The outer panels of an upright refrigerated cabinet meet at its shell, which is wiped with water and ethanol; 1,000 are needed a year. With x from the middle, y from the front face and z from the ground, it joins a base 648.2 mm wide (front wall to z 100, sides to z 118), decks at z 292 and 1,243, and a lid at z 1,319, rear cover at y 580 and front header, all with M4 screws at x ±311; a cold 570 x 844 mm liner centred at z 750 opens through the front, and its 604 mm wide frame enters from behind. The door's magnets grip the front along a 604 x 892 mm rectangle centred at z 741, its hinges each pass on a twist of 32 N·m about the vertical through backing plates at z 265 and 1,217.5, a 200 x 195 mm condenser draws air below the lower deck, and electronics above the upper one need ventilation and a way through the front, round x 70 and z 1,270, for the leads to the header's controls.

Magnets hold the door, so the front has to be magnetic steel. I fold the front, sides and rear flanges as one wrapper from 0.91 mm DC01, punched because of its many slots, then weld and powder coat it.

The front opening is 580 x 854 mm, 5 mm larger than the liner on every side. That keeps the warm steel off the cold liner, and the magnets' line still runs at least 10 mm outside the opening. The rear flanges are 22 mm wide and leave 606 mm between them, so the 604 mm frame just passes.

The grille has 16 staggered rows of twenty 20 x 6 mm slots, each row made up by a round hole. It opens 364 cm², against the condenser's 20 x 19.5 = 390 cm². Each side has 28 upright slots for the electronics.

Holes of 4.8 mm for the lid and rear cover suit M4 weld nuts, since 0.91 mm of sheet holds little more than one turn of thread.

The model, in CadQuery:

```python
"""Shell."""

import cadquery as cq

T = 0.91
T_INOX = 0.76
NUT_HOLE = {3: 3.6, 4: 4.8, 5: 5.8, 6: 7}  # hole over a weld nut, by its thread
W, D, H = 650, 580, 1320
SHELL_Z = 100
TOP = H - T
FLANGE = 22
LIP = 15
SCREW_X = W / 2 - 14
LINER_Y = 490
WALL_T = 50
FOAM_Y = LINER_Y + T_INOX + WALL_T
GRILLE_SLOT, GRILLE_PITCH, GRILLE_COUNT, GRILLE_Z = (20, 6), (25, 10.5), (20, 16), 116
VENT_SLOT, VENT_PITCH, VENT_COUNT, VENT_AT = (48, 5), 12, 28, (320, 1272)
LID_SCREWS = [(s * SCREW_X, y) for s in (-1, 1) for y in (120, 500)]
COVER_SCREWS = [(s * SCREW_X, z) for s in (-1, 1) for z in (140, 500, 860, 1220)]
LOOM_WINDOW, LOOM_WINDOW_R, LOOM_WINDOW_AT = (150, 44), 8, (70, 1270)
DOOR_Z = 282
DOOR_H = 918
PIVOT = (313, -30)
HINGE_MID = -19
HINGE_DROP = 16
HINGE_PITCH = 18
BUSH_FLANGE = 1
DOOR_LIFT = 0.5
HEADER_SCREWS = [(s * SCREW_X, z) for s in (-1, 1) for z in (1262, 1298)]
HINGE_Z = (DOOR_Z - BUSH_FLANGE, DOOR_Z + DOOR_H + BUSH_FLANGE + DOOR_LIFT)
BACKERS = [(PIVOT[0] + HINGE_MID, z) for z in (HINGE_Z[0] - HINGE_DROP, HINGE_Z[1] + HINGE_DROP)]
HINGE_SCREWS = [(x + k * HINGE_PITCH, z) for x, z in BACKERS for k in (-1, 0, 1)]
LINER, LINER_R, LINER_Z = (570, 844), 30, 750
REVEAL = 5


def grown(size, by):
    return size[0] + 2 * by, size[1] + 2 * by


def tube(plane, centre, size, t, length):
    """Rectangular tube of sheet, bent to an outside radius of 2t, along the plane's normal."""
    work = cq.Workplane(plane, origin=centre)
    outside = cq.Sketch().rect(*size).vertices().fillet(2 * t)
    inside = cq.Sketch().rect(*grown(size, -t)).vertices().fillet(t)
    return work.placeSketch(outside).extrude(length).cut(work.placeSketch(inside).extrude(length))


x = W / 2
(pitch, rise), (count, rows) = GRILLE_PITCH, GRILLE_COUNT
edge = (count * pitch + GRILLE_SLOT[1]) / 2

# Front and sides in one sheet, with flanges at the back
wrap = tube("XY", (0, D / 2, SHELL_Z + 2 * T), (W, D), T, TOP - SHELL_Z - 4 * T).cut(
    cq.Workplane("XY", origin=(0, D, H / 2)).box(W - 2 * FLANGE, 2 * FLANGE, 2 * H)
)

# Flanges at the top and bottom of the front
front = tube("YZ", (-(W - 8) / 2, D / 2, (SHELL_Z + TOP) / 2), (D, TOP - SHELL_Z), T, W - 8).intersect(
    cq.Workplane("XY").box(W, FLANGE, H, centered=(True, False, False))
)

# Angles along the top of both sides
lid_seat = tube("XZ", (0, FOAM_Y - 1, TOP - 2 * LIP), (W, 4 * LIP), T, FOAM_Y - FLANGE - 2).intersect(
    cq.Workplane("XY", origin=(0, 0, TOP - LIP / 2))
    .pushPoints([(s * (x - FLANGE / 2), 0) for s in (-1, 1)])
    .box(FLANGE, 2 * D, LIP)
)

shell = wrap.union(front).union(lid_seat)

# Openings in the front
liner_opening = (
    cq.Workplane("XZ")
    .center(0, LINER_Z)
    .rect(*grown(LINER, REVEAL))
    .extrude(-T)
    .edges("|Y")
    .fillet(LINER_R + REVEAL)
)
loom_window = (
    cq.Workplane("XZ")
    .center(*LOOM_WINDOW_AT)
    .rect(*LOOM_WINDOW)
    .extrude(-T)
    .edges("|Y")
    .fillet(LOOM_WINDOW_R)
)
screw_holes = (
    cq.Workplane("XZ")
    .pushPoints(HINGE_SCREWS)
    .circle(5.5 / 2)
    .pushPoints(HEADER_SCREWS)
    .circle(4.5 / 2)
    .extrude(-T)
)
# Condenser grille: staggered rows of slots, each made up to width by a round hole
grille = (
    cq.Workplane("XZ")
    .pushPoints([
        ((-1) ** j * (GRILLE_SLOT[0] / 2 + i * pitch - edge), GRILLE_Z + j * rise)
        for j in range(rows)
        for i in range(count)
    ])
    .slot2D(*GRILLE_SLOT)
    .pushPoints([((-1) ** j * (edge - GRILLE_SLOT[1] / 2), GRILLE_Z + j * rise) for j in range(rows)])
    .circle(GRILLE_SLOT[1] / 2)
    .extrude(-T)
)
shell = shell.cut(liner_opening).cut(loom_window).cut(screw_holes).cut(grille)

# Vents through both sides
vents = (
    cq.Workplane("YZ")
    .center(*VENT_AT)
    .rarray(VENT_PITCH, 1, VENT_COUNT, 1)
    .slot2D(*VENT_SLOT, 90)
    .extrude(x, both=True)
)
shell = shell.cut(vents)

# Lid and back cover screws
lid_holes = cq.Workplane("XY", origin=(0, 0, TOP)).pushPoints(LID_SCREWS).circle(NUT_HOLE[4] / 2).extrude(-T)
cover_holes = cq.Workplane("XZ", origin=(0, D, 0)).pushPoints(COVER_SCREWS).circle(NUT_HOLE[4] / 2).extrude(T)
shell = shell.cut(lid_holes).cut(cover_holes)

result = shell
```
